Job: the fixed end of an underwater electronics hull. It seals the removable hull, carries the rack and passes all cables. Datum: hull axis and the forward face of the supporting bulkhead; angles from starboard toward the top.

- Bulkhead: 174 mm opening; six M4 screws on radius 94.5, every 60° from 30°.
- Hull collar: rear face 15 mm forward, 150 H8 bore with a tapered mouth, four M4 threads on radius 82.5, at 45° to the axes. It must also be pushed off its seals.
- Rack: rear face 41 mm forward; nine M4 screws on radius 68.5, at the top and 14° to each side of every quarter.
- Nineteen M12 fittings with face seals: one central, six on radius 29 from 15°, twelve on radius 57 from 0°.

Pressure 2.5 bar outside, fresh water. The hull comes off often. One a year.

One piece should do all the sealing, so I turn it from solid 6061-T6, mill the ports and screw holes, and anodise it.

A 200 mm flange, 15 mm thick, sits between bulkhead and collar. The spigot ahead of it carries two grooves for 3.53 mm O-rings. The gland is 2.95 mm deep, a 16% squeeze, and the second ring backs up the first.

The floor is 12 mm thick, enough for the M12 threads. As a plain disc it sees 1.24 x 0.25 x 64²/12² = 9 MPa, which leaves ample margin for the holes. The hollow has a radius of 64 mm, just clear of the outer fittings' threads at 63.

The rack's threads enter the spigot's end 10 mm deep; their drill stops short of the O-ring groove. Bulkhead threads are blind in the flange. Lock screws pass through it from behind, inside the bulkhead's opening. Two extra M4 threads on the same radius let those screws jack the hull off.

The model, in CadQuery:

```python
"""Rear cap.

z runs forward from the bulkhead's forward face, x to port and y up. The angles in PORT_PLAN start from starboard, all others from x.
"""

import math
import cadquery as cq

SIDES = -1, 1
PITCH, TAP_DRILL, CLEAR = 0.7, 3.3, 4.5  # M4
PORT_THREAD = 12
REAR_CAP_R = 100
REAR_CAP_T = 15
CAP_WALL = 12
CAP_SPIGOT = 26
CAP_HOLLOW_R = 64
SEAL_R, SEAL_PLAY = 75, 0.075  # bore seal 150 H8
HULL_GROOVE_W = 4.8
HULL_GROOVE_DEPTH = 2.95
HULL_GROOVE_ZS = (17.5, 24.5)
CAP_SCREW_R = 94.5
LOCK_SCREW_R = 82.5
PORT_RINGS = (0, 29, 57)  # the connectors in the rear cap stand on rings, with a finger's room between their sleeves
RACK_SCREW_R = 68.5


def polar(r, angle):
    return r * math.cos(math.radians(angle)), r * math.sin(math.radians(angle))


def ring_of(r, count, start=0):
    return [polar(r, start + 360 * k / count) for k in range(count)]


def groove(r, z, width, root):
    return [(r, z), (root, z), (root, z + width), (r, z + width)]


CAP_SCREWS, LOCK_SCREWS, JACK_THREADS = ring_of(CAP_SCREW_R, 6, 30), ring_of(LOCK_SCREW_R, 4, 45), ring_of(LOCK_SCREW_R, 2, 15)
CAP_L = REAR_CAP_T + CAP_SPIGOT
SPIGOT_R = SEAL_R - SEAL_PLAY
REAR_CAP = [(0, 0), (REAR_CAP_R - 1, 0), (REAR_CAP_R, 1), (REAR_CAP_R, REAR_CAP_T - 1), (REAR_CAP_R - 1, REAR_CAP_T), (SPIGOT_R, REAR_CAP_T),
            *[c for z in HULL_GROOVE_ZS for c in groove(SPIGOT_R, z, HULL_GROOVE_W, SEAL_R - HULL_GROOVE_DEPTH)],
            (SPIGOT_R, CAP_L - 1), (SPIGOT_R - 1, CAP_L), (CAP_HOLLOW_R + 0.5, CAP_L), (CAP_HOLLOW_R, CAP_L - 0.5),
            (CAP_HOLLOW_R, CAP_WALL), (0, CAP_WALL)]
PORT_PLAN = {"starboard surge": ("Motor", 2, 30), "down camera": ("Data", 2, 60), "tether": ("Data", 2, 90), "antenna": ("Sensor", 2, 120),
             "port surge": ("Motor", 2, 150), "aft sway": ("Motor", 2, 180), "port pod": ("Power", 2, 210), "bow sway": ("Motor", 2, 240),
             "stop": ("Stop", 2, 270), "bow heave": ("Motor", 2, 300), "starboard pod": ("Power", 2, 330), "aft heave": ("Motor", 2, 0),
             "altimeter": ("Sensor", 1, 15), "forward camera": ("Data", 1, 75), "temperature": (None, 1, 135), "valves": ("Valve", 1, 195),
             "acoustics": ("Sensor", 1, 255), "log": ("Sensor", 1, 315), "pressure": (None, 0, 0)}
PORTS = [polar(PORT_RINGS[ring], 180 - angle) for _, ring, angle in PORT_PLAN.values()]
RACK_SCREWS = [polar(RACK_SCREW_R, a) for a in (90, *[quarter + s * 14 for quarter in (0, 90, 180, 270) for s in SIDES])]  # the ninth clocks the rack

cap = cq.Workplane("XZ").polyline(REAR_CAP).close().revolve(360, (0, 0), (0, 1))

# Threads are plain, at their major diameter. In blind holes the drill goes two pitches deeper than the tap.
cap = (
    cap.copyWorkplane(cq.Workplane("XY"))
    .pushPoints(PORTS).circle(PORT_THREAD / 2).cutBlind(CAP_WALL)
    .pushPoints(CAP_SCREWS).circle(TAP_DRILL / 2).cutBlind(11.5 + 2 * PITCH)
    .pushPoints(CAP_SCREWS).circle(4 / 2).cutBlind(11.5)
    .pushPoints(LOCK_SCREWS).circle(CLEAR / 2).cutBlind(REAR_CAP_T)
    .pushPoints(JACK_THREADS).circle(4 / 2).cutBlind(REAR_CAP_T)
)
cap = (
    cap.copyWorkplane(cq.Workplane("XY", origin=(0, 0, CAP_L)))
    .pushPoints(RACK_SCREWS).circle(TAP_DRILL / 2).cutBlind(-(10 + 2 * PITCH))
    .pushPoints(RACK_SCREWS).circle(4 / 2).cutBlind(-10)
)

result = cap
```
